At each corner of a tote shuttle, two optical sensors must look past the edge of a bulkhead. This part holds both. Four per vehicle make 1,200 a year, half of them for left-hand corners.

Datum: the bulkhead's upright edge at x = 0, outward positive; its lower fixing thread at z = 0.

- Bulkhead: flat back face, M4 threads at x = -15, z = 0 and 36.
- Sensors, 20 g and 35 g: each has two M3 threads 25.4 mm apart, at x = 24. One pair is at z = -11.7 and 13.7, the other at z = 21.3 and 46.7.
- The sensors lie on the side away from the bulkhead. Their screws come from the bulkhead's side, past its edge.
- Free room outward to x = 30; beyond that, one sensor looks back past this part.
- Vehicle starts and stops at 2 m/s², dry hall.

Both faces to be joined are parallel and the sensors weigh 55 g together, so a flat plate without a bend is enough. I laser-cut it from 1.9 mm 5052 and tumble it to take off the burrs.

The outline is a plain rectangle of 51 x 65 mm with 2 mm corners. It lies 23 mm on the bulkhead and reaches 28 mm past the edge, which brings the sensors' screws clear of the bulkhead so that a driver gets to them.

All six holes are plain clearance holes, 4.5 mm for M4 and 3.4 mm for M3, with no countersinks. Neither face is special, so the same plate turned over serves the left-hand corners and there is one part to stock. The clearance also lets the upper sensor, which looks outward, be tilted up or down by about 0.9° on its own screws before they are tightened. It cannot aim the lower one, which looks back square to the plate: that one only shifts by a few tenths of a millimetre, and takes its direction from the bulkhead's face.

The model, in CadQuery:

```python
"""Sensor plate. The brief's datum lies at x = 325 (the bulkhead's edge) and z = 166 (its lower fixing thread)."""

import cadquery as cq

SIDES = (1, -1)
SENSOR_X, SENSOR_Z, SENSOR_PITCH, SENSOR_PLATE_T = 346, (167, 200), 25.4, 1.9
SENSOR_SCREW_X = 310
SENSOR_SCREW_Z = (166, 202)
CLEAR = {2: 2.4, 3: 3.4, 4: 4.5, 5: 5.5, 6: 6.6, 8: 9}

low, high, root, tip = SENSOR_Z[0] - 16, SENSOR_Z[1] + 16, SENSOR_SCREW_X - 8, SENSOR_X + 7
plate = (
    cq.Workplane("XZ", origin=(0, SENSOR_PLATE_T / 2, 0))
    .moveTo((root + tip) / 2, (low + high) / 2)
    .rect(tip - root, high - low)
    .extrude(SENSOR_PLATE_T)
    .edges("|Y")
    .fillet(2)
    .pushPoints([(SENSOR_SCREW_X, z) for z in SENSOR_SCREW_Z])
    .circle(CLEAR[4] / 2)
    .cutBlind(SENSOR_PLATE_T)
    .pushPoints([(SENSOR_X + 3, z + s * SENSOR_PITCH / 2) for z in SENSOR_Z for s in SIDES])
    .circle(CLEAR[3] / 2)
    .cutBlind(SENSOR_PLATE_T)
)

result = plate
```
